The frame is the backbone of a mobile robot's tower: shelves, electric units, console and covers all hang on it. Heights are over the tower's floor, depths ahead of its rear face. Outer covers are 394 mm wide and 1.5 mm thick. The rear foot screws are M5, 19 mm ahead, at 100 and 130 mm off centre; a partition, bolted down 168 mm ahead, ties the sides together. The floor's side sills end 19 mm up. A battery 104 mm wide and 210 mm high slides in from the right, its centre 79 mm ahead and its base 69 mm up. The console's seam is 726 mm up at the rear and falls forward at 19°. Three 80 mm fans blow out through the rear. A block of charging contacts, screwed on low at the rear, reaches in through the frame's rear wall, up to 64 mm off centre and 47 mm up. Two hand grips of 102 x 38 mm sit in the sides, 651 mm up, and take a push of 200 N. Annual quantity is 150, for dry indoor use.

Everything must be reached from outside, so I make the frame a U, open to the front, rather than a closed box. It is 2 mm DC01, laser cut and bent, 391 mm wide so that 1.5 mm covers finish at 394 mm. The push gives 200 x 0.651 = 130 N m, small for side walls nearly 190 mm deep.

Two feet, each 80 mm wide, are turned forward at the bottom for the rear screws. The right side has an opening 112 mm wide, 4 mm clear of the battery on either side, with two notches in its sill from which a hatch can hang. The rear wall has three large windows for the fans and for service.

The upper edge follows the console's slope, and bent tabs at the front carry the console. Horns on the front edges let the front cover's hooks ride up and rest. Clinch nuts and studs serve the other covers, as 2 mm sheet is too thin to tap.

The part in FreeCAD (millimetres):

```python
"""Tower frame.

Here z counts from the ground under the robot, and the tower's floor is at z = 146.
The tower's rear face is y = 0, ahead is -y, and the robot's left is +x.
"""

import math
import FreeCAD as App
import Part
from FreeCAD import Vector

UP, DOWN, RIGHT, AHEAD, BACK = Vector(0, 0, 1), Vector(0, 0, -1), Vector(-1, 0, 0), Vector(0, -1, 0), Vector(0, 1, 0)
SIDES = (1, -1)  # left, right
CLEAR = {3: 3.4, 4: 4.5, 5: 5.5, 6: 6.6, 8: 9}  # ISO 273
CLINCH = {4: (5.4, 7.9, 2), 5: (6.4, 8.7, 2), 6: (8.7, 11, 4)}  # self-clinching nuts: hole, body, height
ACCESS_D = 14  # a hole that passes an M4 nut or screw on its driver
HALF = 197
COVER_T = 1.5
COVER_R = 6
SHELL_Z = 143
SILL_TOP = 165
RIM_Z = 872
RIM_SLOPE = 19
SLOPE = 21
PANEL_Y = -139
PANEL_LOW = 205
PANEL_TOP = 496
UPPER_LOW = 691
GRIP_Y = -112
GRIP_Z = 797
GRIP_L = 102
GRIP_W = 38
LOCK_Y, LOCK_Z, LATCH_Y, LATCH_Z = -167, 242, -67, 503
LAMP_Y = -175
FLOOR_T = 3
FLOOR_TOP = SHELL_Z + FLOOR_T
FRAME_T, FRAME_R, FRAME_Y = 2, 5, -190
FRAME_X = HALF - COVER_T
FRAME_IN, FRAME_BACK = FRAME_X - FRAME_T, -COVER_T - FRAME_T
TAB_WIDE, JOGGLE_ANGLE = 24, 30  # of the covers' hooks and tabs
HOOK_Y, HOOK_SEAT = (-45, -113), PANEL_LOW + 3  # notches in the sill, in which the hatch hangs
HORN_Z, HORN_FLAT, HORN_RAMP = UPPER_LOW - TAB_WIDE / 2, 9.5, 14  # the shell's hooks ride up these horns and rest on them


def rise(degrees):
    return math.tan(math.radians(degrees))


def shift(x, y, z):
    return App.Placement(Vector(x, y, z), App.Rotation())


def facing(point, normal, across=None):
    """A place whose z points along the normal."""
    if across:
        turn = App.Rotation(across, normal.cross(across), normal, "ZXY")
    else:
        turn = App.Rotation(Vector(0, 0, 1), normal)
    return App.Placement(Vector(*point), turn)


def on_side(side, x, y, z, tilt=0):
    """A place on a side wall that looks outward, its x tilted like the console."""
    return facing((side * x, y, z), Vector(side, 0, 0), Vector(0, math.cos(math.radians(tilt)), math.sin(math.radians(tilt))))


FLIP = App.Placement(Vector(0, 0, 0), App.Rotation(Vector(1, 0, 0), 180))
GRIPS = [on_side(s, FRAME_IN, GRIP_Y, GRIP_Z, SLOPE) for s in SIDES]
LATCH = facing((-HALF, LATCH_Y, LATCH_Z), RIGHT)
REAR_BOLTS = [facing((s * x, -19, FLOOR_TOP + FRAME_T), UP) for s in SIDES for x in (100, 130)]
UPPER_X, UPPER_Z = (53, 159), (716, 848)
UPPER_SCREWS = [facing((s * x, 0, z), BACK) for z in UPPER_Z for x in UPPER_X for s in SIDES]
HANGER_SCREWS = UPPER_SCREWS[-2:]  # these take the console's brackets too
BLOCK_SCREWS = [facing((s * x, 2.5, z), BACK) for x, z in ((73, 158), (60, 226)) for s in SIDES]
CONSOLE_SCREWS = [facing((s * 170, -178, 802), DOWN) for s in SIDES]  # on tabs
LOCKS = [on_side(s, FRAME_X, LOCK_Y, LOCK_Z) for s in SIDES]


def behind_sheet(screws, grip):
    """The places of the clinch nuts for screws that clamp something so thick to the frame."""
    return [p * shift(0, 0, -grip - FRAME_T) * FLIP for p in screws]


SHEET_NUTS = behind_sheet(BLOCK_SCREWS, 2.5 + COVER_T) + behind_sheet(UPPER_SCREWS[:-2], COVER_T)
GRIP_STUD, GRIP_EAR = GRIP_L / 2 + 10, 9  # off the middle, so that a driver comes through the opposite wall
GRIP_STUDS, GRIP_ACCESS = ([p * shift(k * GRIP_STUD, v, FRAME_T) * FLIP for p in GRIPS for k in SIDES] for v in (GRIP_EAR, -GRIP_EAR))
PANEL_STUDS = [facing((s * 168, 0, z), AHEAD) for s in SIDES for z in (250, 470)]
MIDDLE_STUDS = [facing((s * 168, 0, z), AHEAD) for s in SIDES for z in (607, 662)]


def outline(corners):
    """A face through corners (u, v), rounded where a corner is (u, v, radius)."""
    points = [Vector(c[0], c[1], 0) for c in corners]
    bends = []
    for i, c in enumerate(corners):
        p = points[i]
        if len(c) == 2:
            bends.append([p])
            continue
        r = c[2]
        a = (points[i - 1] - p).normalize()
        b = (points[(i + 1) % len(points)] - p).normalize()
        half = a.getAngle(b) / 2
        middle = p + (a + b).normalize() * (r / math.sin(half) - r)
        bends.append([p + a * (r / math.tan(half)), middle, p + b * (r / math.tan(half))])
    edges = []
    for i, bend in enumerate(bends):
        if len(bend) == 3:
            edges.append(Part.Arc(*bend).toShape())
        edges.append(Part.LineSegment(bend[-1], bends[(i + 1) % len(bends)][0]).toShape())
    return Part.Face(Part.Wire(edges))


def both(corners):
    """The corners of a half outline, and their mirror images across u = 0."""
    return [*corners, *[(-c[0], *c[1:]) for c in reversed(corners)]]


def prism(plane, start, end, corners):
    solid = outline(corners).extrude(Vector(0, 0, end - start))
    return solid.transformed((plane * shift(0, 0, start)).toMatrix())


def slot(place, w, h, depth):
    """A slot from the place along its z."""
    a, r = (w - h) / 2, h / 2
    wire = Part.Wire([
        Part.LineSegment(Vector(-a, -r, 0), Vector(a, -r, 0)).toShape(),
        Part.Arc(Vector(a, -r, 0), Vector(a + r, 0, 0), Vector(a, r, 0)).toShape(),
        Part.LineSegment(Vector(a, r, 0), Vector(-a, r, 0)).toShape(),
        Part.Arc(Vector(-a, r, 0), Vector(-a - r, 0, 0), Vector(-a, -r, 0)).toShape(),
    ])
    return Part.Face(wire).extrude(Vector(0, 0, depth)).transformed(place.toMatrix())


def block(x, y, z):
    return Part.makeBox(*(abs(b - a) for a, b in (x, y, z)), Vector(min(x), min(y), min(z)))


def holes(places, d, depth, above=0):
    return [Part.makeCylinder(d / 2, depth + above).transformed((p * shift(0, 0, -depth)).toMatrix()) for p in places]


def channel(half, back, front, t, r):
    """The section of a U bent to the outside radius r: its web at v = back, its legs running to v = front."""
    inner = back + math.copysign(t, front - back)
    return [(-half, front), (-half, back, r), (half, back, r), (half, front), (half - t, front), (half - t, inner, r - t), (t - half, inner, r - t),
            (t - half, front)]


def angle(u, v, to_u, to_v, t, r):
    """The section of an L whose outside corner, of radius r, is at (u, v)."""
    a, b = u + math.copysign(t, to_u - u), v + math.copysign(t, to_v - v)
    return [(to_u, v), (u, v, r), (u, to_v), (a, to_v), (a, b, r - t), (to_u, b)]


def sloped(front, rear, low, top, r):
    """A side outline (y, z) whose upper edge falls forward from the height top at y = 0."""
    corners = [(rear, low), (rear, top + rear * rise(SLOPE)), (front, top + front * rise(SLOPE)), (front, low)]
    return [(*c, r) for c in corners]


FAR = 400
XY = App.Placement()
YZ = App.Placement(Vector(0, 0, 0), App.Rotation(Vector(1, 1, 1), 120))
ZX = App.Placement(Vector(0, 0, 0), App.Rotation(Vector(1, 0, 0), 90))  # ZX has (x, z) in its plane and looks ahead

top = RIM_Z - 1.2
tip, drop = FRAME_Y - HORN_FLAT - HORN_RAMP, HORN_RAMP * rise(JOGGLE_ANGLE)
horn = [(FRAME_Y, HORN_Z), (FRAME_Y - HORN_FLAT, HORN_Z), (tip, HORN_Z - drop, 3), (tip, HORN_Z - drop - 8, 3), (FRAME_Y, HORN_Z - 30)]
side = [(0, SILL_TOP + 0.5), (0, top - 2.5), (-2.5 / rise(RIM_SLOPE), top - 2.5), (FRAME_Y, top + FRAME_Y * rise(RIM_SLOPE)), *horn, (FRAME_Y, 615),
        (LAMP_Y + 8, 615, 5), (LAMP_Y + 8, 555, 5), (FRAME_Y, 555), (FRAME_Y, SILL_TOP + 0.5)]
notch = both([(TAB_WIDE / 2 + 0.5, 0), (TAB_WIDE / 2 + 0.5, 2), (TAB_WIDE / 2 + 4, 6)])

frame = prism(XY, SILL_TOP, top, channel(FRAME_X, -COVER_T, tip, FRAME_T, COVER_R + 1))
frame = frame.common(prism(YZ, -FAR, FAR, side))
frame = frame.fuse(block((-178, 178), (FRAME_BACK, -COVER_T), (FLOOR_TOP + FRAME_R, SILL_TOP + 1))).removeSplitter()
for s in SIDES:
    foot = prism(YZ, s * 130 - 40, s * 130 + 40, angle(-COVER_T, FLOOR_TOP, -28, SILL_TOP, FRAME_T, FRAME_R))  # feet
    frame = frame.fuse(foot).removeSplitter()
frame = frame.cut(prism(ZX, 0, 10, both([(66, 140), (66, 195, 5)])))  # back of the contact block
for z, w, h in ((365, 290, 220), (640, 270, 100), (778, 250, 108)):
    frame = frame.cut(prism(ZX, 0, 10, both([(w / 2, z - h / 2, 12), (w / 2, z + h / 2, 12)])))  # windows for service, and for the fans
frame = frame.cut(prism(YZ, 100, FAR, sloped(PANEL_Y + 10, -26, PANEL_LOW + 25, PANEL_TOP - 16, 12)))
frame = frame.cut(prism(YZ, -FAR, -100, sloped(PANEL_Y + 4, -23, PANEL_LOW + 8, PANEL_TOP + 5, 5)))  # the battery passes here
for y in HOOK_Y:
    frame = frame.cut(prism(YZ, -FAR, -100, [(y + u, HOOK_SEAT + v) for u, v in notch]))
for p in CONSOLE_SCREWS:  # tabs that carry the console; a driver reaches them from the open front
    x, y, z = p.Base
    s = math.copysign(1, x)
    frame = frame.cut(block((x, s * FAR), (y - 14, y + 14), (z - 4, z + 20)))
    tab = prism(ZX, -y - 12, 12 - y, angle(s * FRAME_X, z + FRAME_T, x - s * 7, z - 4, FRAME_T, 2 * FRAME_T))
    frame = frame.fuse(tab).removeSplitter()
for p in GRIPS:
    frame = frame.cut(slot(p, GRIP_L + 1, GRIP_W + 1, FRAME_T))
frame = frame.cut(holes(REAR_BOLTS, CLEAR[5], FRAME_T))
frame = frame.cut(holes(SHEET_NUTS, CLINCH[4][0], FRAME_T))
frame = frame.cut(holes(GRIP_STUDS, 4, 0, FRAME_T))
frame = frame.cut(holes(GRIP_ACCESS, ACCESS_D, 0, FRAME_T))
frame = frame.cut(holes(CONSOLE_SCREWS, CLEAR[5], FRAME_T))  # wide, for the moulding's scatter
frame = frame.cut(holes(HANGER_SCREWS, CLEAR[5], 6))
frame = frame.cut(holes(PANEL_STUDS + MIDDLE_STUDS, CLEAR[5], 0, 6))
frame = frame.cut(holes(LOCKS, 8, FRAME_T))
frame = frame.cut(holes([LATCH], CLINCH[6][0], 6))

result = frame.removeSplitter()
Part.show(result)
```
